- The moving upper half of a prosthetic knee. It joins the thigh's connector, the axle and a hydraulic damper.
- Datum: the axle's centre. Distances are backward, then upward.
- Axle: 12 mm, locked against turning in this part by a flat 5.2 mm from its centre. The flat is 6 mm long and lies 12 mm from the middle, toward the sound leg (+x). Bearing rings touch its sides 17.5 mm from the middle, between frame cheeks 36 mm apart.
- Damper eye: 16 mm wide, on an 8 mm pin at (22, 18), pushing up to 8.0 kN.
- Connector on top at 29.5 mm: a 42 mm round base with a 16 x 6.5 mm spigot, a 4 mm dowel at (-13) and an M10 x 16 socket screw from below with 36 kN. Moment up to 230 N m.
- End stops: a 14 mm rubber-covered pin on the frame, at (-27, -8) when straight. The rubber is 25 mm long; at each end of it a 12 mm steel collar, 5 mm wide, takes over when the rubber has given 1 mm. The knee bends 120 degrees; 100 N m at either stop.
- Outdoors; 150 a year.

Everything meets within a few centimetres, so one block of 7075-T6 is milled from the side and anodised. It is 35 mm wide, exactly the space between the bearing rings, and keeps 0.5 mm from each cheek.

A 16.4 mm fork takes the damper's eye and leaves two lugs of 9.3 mm. At 8.0 kN the pin presses on them with 8,000 / (2 x 9.3 x 8) = 54 MPa.

The top is relieved by 0.3 mm in the middle and along the front, so the connector stands on two pads, one each side of its screw. A 5.7 mm web carries the screw's pull. The head of that screw sits just above the axle bore, so it goes in before the axle.

A toe and a heel meet the stop pin at the two ends, each with a 1 mm deep cradle that fits the rubber. An M4 set screw, slanting up from the front, locks the axle.

CAD program (build123d, mm):

```python
"""Knee head."""

from build123d import *

FLEXION = 120
EYE = (22, 18)  # y, z of the damper's upper pin
CLEAR = {2: 2.4, 3: 3.4, 4: 4.5, 5: 5.5, 6: 6.6, 8: 9.0, 10: 11.0}
PRESS = 0.02  # how much smaller a bore is than its bearing or dowel
LEAD_IN = 0.3
PYRAMID_Z = 29.5
DOME_D = 42
SPIGOT_D, SPIGOT_H = 16, 6.5
DOWEL_D, DOWEL_Y, DOWEL_DEPTH = 4, -13, 4
PYRAMID_SCREW = (10, 16)  # class 12.9 at 65 N m, for 36 kN; locked at the works
PYRAMID_WEB, SCREW_ROOM = 6, 16.5  # from the spigot's end to the screw's head, and the bore for that head
SEAT_RELIEF_D, SEAT_RELIEF, SEAT_RELIEF_CORNER = 32, 0.3, 4.5  # the base bears only near its rim, where the preload best keeps it from rocking
BEARING = (12, 22, 10)
STOP = (-27, -8)
BUMPER_D = 14
CRADLE = 1
HEAD_W, HEAD_FRONT, HEAD_TOE, HUB_R, LUG_R = 35, -26, -31, 14, 9.5
FORK_W, FORK_FLOOR, FORK_STEP, FORK_CORNER = 16.4, 9.5, (12.3, 15), 4.5  # y and z of the step that thickens the wall of the pyramid's pilot
EYE_PIN_D = 8
AXLE_SCREW_X = 12
AXLE_SCREW_ANGLE = 45
AXLE_FLAT = 5.2
ON = (Align.CENTER, Align.CENTER, Align.MIN)
X = Vector(1, 0, 0)
Z = Vector(0, 0, 1)


def outline(corners):
    """A face through corners (u, v) or (u, v, radius)."""
    face = Face(Wire.make_polygon([c[:2] for c in corners]))
    for u, v, radius in (c for c in corners if len(c) > 2 and c[2]):
        face = face.fillet_2d(radius, [face.vertices().sort_by_distance((u, v, 0))[0]])
    return face


def side(corners, x=0):
    """An outline (y, z) as seen from the side."""
    return Plane.YZ.offset(x) * outline(corners)


def hole(at, along, d, depth):
    with Locations(Plane(at, z_dir=along)):
        Cylinder(d / 2, depth, align=ON, mode=Mode.SUBTRACT)


def countersink(at, along, d):
    with Locations(Plane(at, z_dir=along)):
        Cone(d / 2, 0, d / 2, align=ON, mode=Mode.SUBTRACT)


def seat(at, along, d, depth):
    """A bore with a lead-in."""
    hole(at, along, d, depth)
    countersink(at, along, d + 2 * LEAD_IN)


BENT_STOP = Vector(*STOP).rotate(Axis.Z, FLEXION)


def head_side():
    """The head's outline: the toe meets the bumper when the knee is straight, the heel of the lugs at full flexion."""
    outward = BENT_STOP.normalized()
    touch = BENT_STOP + Z.cross(outward) * (BUMPER_D / 2 - CRADLE)
    toe, back = STOP[1] + BUMPER_D / 2 - CRADLE, EYE[0] + LUG_R
    heel = [(*tuple(touch + outward * reach)[:2], radius) for reach, radius in ((-9, 4.5), (5, 1))]
    return [(back, PYRAMID_Z, 10), (HEAD_FRONT, PYRAMID_Z, 2), (HEAD_TOE, toe), (-HUB_R - 1, toe, 4.5), (1 - HUB_R, -HUB_R, 8), (HUB_R - 5, -HUB_R, 10), *heel, (back, -15, 5)]


def axle_screw_place():
    """Where the set screw meets the axle's flat, z outward."""
    out = (-Z).rotate(Axis.X, -AXLE_SCREW_ANGLE)
    return Plane(X * AXLE_SCREW_X + out * AXLE_FLAT, x_dir=X, z_dir=out)


def seat_pyramid(top):
    """Relief, pilot, dowel and screw under a pyramid whose base lies at top."""
    hole((0, 0, top), -Z, SEAT_RELIEF_D, SEAT_RELIEF)
    seat((0, 0, top - SEAT_RELIEF), -Z, SPIGOT_D, SPIGOT_H)
    seat((0, DOWEL_Y, top - SEAT_RELIEF), -Z, DOWEL_D - PRESS, DOWEL_DEPTH + 0.5)
    hole((0, 0, top), -Z, CLEAR[PYRAMID_SCREW[0]], 50)
    hole((0, 0, top - SPIGOT_H - PYRAMID_WEB), -Z, SCREW_ROOM, 50)


with BuildPart() as head:
    extrude(side(head_side()), HEAD_W / 2, both=True)
    for y, z in (STOP, tuple(BENT_STOP)[:2]):
        hole((-HEAD_W / 2, y, z), X, BUMPER_D, HEAD_W)
    with Locations((0, FORK_STEP[0], 0)):
        Box(FORK_W, 30, 70, align=(Align.CENTER, Align.MIN, Align.CENTER), mode=Mode.SUBTRACT)
    with BuildSketch(Plane.XZ.offset(-FORK_FLOOR)):
        with Locations((0, FORK_STEP[1])):
            RectangleRounded(FORK_W, 50, FORK_CORNER, align=(Align.CENTER, Align.MAX))
    extrude(amount=FORK_FLOOR - FORK_STEP[0], mode=Mode.SUBTRACT)
    hole(axle_screw_place().origin, axle_screw_place().z_dir, 4, HUB_R)
    seat_pyramid(PYRAMID_Z)
    # The front is relieved as widely as the fork cuts the back away: the base stands on two pads, one on each side of its screw
    with BuildSketch(Plane.XY.offset(PYRAMID_Z)):
        RectangleRounded(FORK_W, DOME_D + 2, SEAT_RELIEF_CORNER)
    extrude(amount=-SEAT_RELIEF, mode=Mode.SUBTRACT)
    for (y, z), d in (((0, 0), BEARING[0]), (EYE, EYE_PIN_D)):
        seat((HEAD_W / 2, y, z), -X, d, HEAD_W)
        countersink((-HEAD_W / 2, y, z), X, d + 2 * LEAD_IN)

result = head.part
```
